An outdoor connector box has a window through which a fitter reaches one of its fixing screws. The window needs a removable lid that keeps out rain and dust.

- The window is 32 mm wide and 42 mm high. Its centre lies 34 mm below the top of a flat boss, 48 mm wide and 69 mm high, that stands 6.2 mm out from the box's wall.
- A foam gasket, 3 mm thick, goes round the window and must be squeezed to 2 mm.
- Four M2.5 × 6 pan-head screws enter the boss from its two sides, 2.9 mm behind its face and 52 mm apart in height, 26 mm above and below the window's centre.
- The lid must come off with a screwdriver while the box stays in place.
- −20 to 50 °C, rain and sun; no load but the foam's.
- 75 a year.

Screws from the sides leave the gasket whole, and they fix its squeeze by their position, not by how hard they are tightened. So the lid is a U that slips over the boss.

- **Sheet:** 1 mm aluminium 5052-H32, which bends to a 1 mm inside radius without cracking.
- **Width:** 48.3 mm inside, 0.15 mm clear on each side of the boss.
- **Legs:** 8.7 mm deep outside. With the front 2 mm off the boss, they end 0.5 mm short of the box's wall.
- **Holes:** 2.9 mm for M2.5, and 5.9 mm behind the front, which holds the foam at 2 mm.
- **Height:** 67 mm, so the lid stays within the boss.

It is laser-cut flat with its holes and bent twice, which needs no special tool at 75 a year. Tumbling rounds the edges, and nickel plating protects it.

The model, in build123d:

```python
"""Lid. The origin is the middle of its front's outer face; x points away from the box, z up.

COVER_HOLES and COVER are places reckoned from the middle of the box's underside.
"""

from build123d import *

SLIP = 0.15
BOX_X = 66
BOX_Y = 104
BOX_H = 68
BOSS_W = 48
BOSS_T = 6.2
FOAM_GAP = 2
COVER_T, COVER_BEND, COVER_LEG, COVER_H, COVER_W = 1, 1, 8.7, 67, BOSS_W + 2 * SLIP
COVER_HOLE = 2.9
COVER_SCREWS = 52
COVER_SCREW_X = 3.3
COVER_HOLES = [Pos(BOX_X / 2 + COVER_SCREW_X, side * BOSS_W / 2, (BOX_H + up * COVER_SCREWS) / 2) * Rot(X=-90 * side) for side in (-1, 1) for up in (-1, 1)]
COVER = Pos(BOX_X / 2 + BOSS_T + FOAM_GAP + COVER_T, 0, BOX_H / 2)

with BuildPart() as cover:
    with BuildSketch():
        for inset, mode in ((0, Mode.ADD), (COVER_T, Mode.SUBTRACT)):
            with Locations((-COVER_LEG, 0)):
                RectangleRounded(2 * (COVER_LEG - inset), COVER_W + 2 * (COVER_T - inset), COVER_BEND + COVER_T - inset, mode=mode)
        Rectangle(2 * COVER_LEG, BOX_Y, mode=Mode.INTERSECT)
    extrude(amount=COVER_H / 2, both=True)
    with Locations([COVER.inverse() * at for at in COVER_HOLES]):
        Hole(COVER_HOLE / 2, 2 * COVER_T)

result = cover.part
```
